- Frame the handle of a 400 A breaker and keep hot arc gas from the operator's hand.
- Datum: the case's front face, above the handle's pivot, which is 66 mm below it.
- Case window: 75.7 × 50.5 mm, centred.
- Handle: swings 12° each way. Its curved shield has a radius of 71 mm, is 50 mm wide and reaches 38° to each side; its grip is 20 × 42 mm at the root.
- Screws, 4 mm, enter the case at x = −60 and 53.
- A test button's 4.5 mm pin stands at x = 40.75, y = 33.5; its wider head must be kept in.
- A steel cover lies 4.5 to 6 mm above the case. Its window runs from x = −65 to 44 and is 74 mm wide.
- 2,000 a year.

The gap between window and shield is the gas's main way to the hand, so that is what I close. Lips reach 4 mm into the case's window, and their undersides follow the shield at a radius of 71.3 mm, 0.3 mm off it.

The slot is 60 × 46 mm. At 12° the grip's edge comes to about 25 mm from the middle, so some 5 mm remain at each end, and 2 mm at each side. The raised frame, 75 × 70 × 9 mm, passes the steel cover's window. A foot 3 mm thick spreads beneath the cover, and its screws are countersunk so that nothing rises into the sheet. A 4.9 mm hole in the foot guides the test pin and holds back its head.

Polyester moulding compound stands heat and arcs. It is compression moulded from a weighed charge, parted at the foot, with 1.5° of draft, but 0.6° on the hollow's flanks and none in the three short holes; the core forms the curved hollow.

The part in build123d (millimetres):

```python
"""Escutcheon. Its lips reach into the case's window and lie close on the handle's shield, to keep the arc's gas from the hand."""

import math
from build123d import *

CLEAR_42 = 4.5
PLAY = 0.2  # of pins and plates that move on cut or moulded faces
DRAFT = 1.5
DEEP_DRAFT = 0.6
CASE_H = 110
CASE_R = 3
CHAMBER_R = 2
CASE_FILLET = 1
SHIELD_WINDOW = 76
BEZEL_L, BEZEL_W, BEZEL_H, BEZEL_SLOT, BEZEL_SLOT_R = 75, 70, 9, (60, 46), 2
BEZEL_STEP_X, BEZEL_STEP_H = -52, 5.5
BEZEL_FOOT_X, BEZEL_FOOT_W, BEZEL_FOOT_H, BEZEL_SCREW_X = (-68, 60), 80, 3, (-60, 53)
BEZEL_LIP = 4
SHIELD_PLAY = 0.3
SHIELD_R = 71
SHIELD_W = 50
HANDLE_AT = (0, 44)
TEST_X = 40.75
TEST_PIN_Y = 33.5
TEST_PIN = 4.5
CUT = Mode.SUBTRACT


def discs(plane, d, places):
    with BuildSketch(plane) as sketch:
        with Locations(*places):
            Circle(d / 2)
    return sketch.sketch


def patch(z, xs, width, ys=(0,), radius=0):
    """Level rectangles from xs[0] to xs[1], one about each y."""
    with BuildSketch(Plane.XY.offset(z)) as sketch:
        with Locations(*[(sum(xs) / 2, y) for y in ys]):
            if radius:
                RectangleRounded(abs(xs[1] - xs[0]), width, radius)
            else:
                Rectangle(abs(xs[1] - xs[0]), width)
    return sketch.sketch


def about(x, length):
    return (x - length / 2, x + length / 2)


def drafted(sketch, height, angle, radius=0):
    """A block that narrows by this draft angle as it leaves its sketch, on either side of it. The radius rounds its far end."""
    plane = Plane(sketch.faces()[0])
    with BuildPart() as block:
        for face in sketch.faces():
            with BuildPart() as prism:
                extrude(face, height)
                draft([f for f in prism.faces() if abs(f.normal_at().dot(plane.z_dir)) < 0.5], plane, angle * math.copysign(1, height))
                if radius:
                    fillet(prism.faces().sort_by(Axis(plane.origin, plane.z_dir * height))[-1].edges(), radius)
    return block.part


def bezel_slot():
    return drafted(patch(BEZEL_H, about(0, BEZEL_SLOT[0]), BEZEL_SLOT[1], radius=BEZEL_SLOT_R), -BEZEL_H - BEZEL_LIP, DRAFT)


def shield_room():
    """The escutcheon's hollow, which follows the handle's shield."""
    with BuildPart() as room:
        extrude(discs(Plane.XZ, 2 * (SHIELD_R + SHIELD_PLAY), [(0, HANDLE_AT[1] - CASE_H)]), SHIELD_W, both=True)
        extrude(patch(-BEZEL_LIP, about(0, SHIELD_WINDOW), SHIELD_W + 3 * SHIELD_PLAY), BEZEL_LIP + BEZEL_H, taper=DEEP_DRAFT, mode=Mode.INTERSECT)
    return room.part


with BuildPart() as bezel:
    extrude(patch(0, BEZEL_FOOT_X, BEZEL_FOOT_W, radius=CASE_R), BEZEL_FOOT_H, taper=DRAFT)
    extrude(patch(0, (BEZEL_STEP_X, 0), BEZEL_W, radius=CASE_FILLET), BEZEL_STEP_H, taper=DRAFT)
    extrude(patch(0, about(0, BEZEL_L), BEZEL_W, radius=CASE_FILLET), BEZEL_H, taper=DRAFT)
    add(drafted(patch(0, about(0, BEZEL_L), SHIELD_W, radius=CHAMBER_R), -BEZEL_LIP, DRAFT))
    add([bezel_slot(), shield_room()], mode=CUT)
    extrude(discs(Plane.XY, TEST_PIN + 2 * PLAY, [(TEST_X, TEST_PIN_Y)]), BEZEL_FOOT_H, mode=CUT)
    with Locations(*[(x, 0, BEZEL_FOOT_H) for x in BEZEL_SCREW_X]):
        CounterSinkHole(CLEAR_42 / 2, 4, counter_sink_angle=90)

result = bezel.part
```
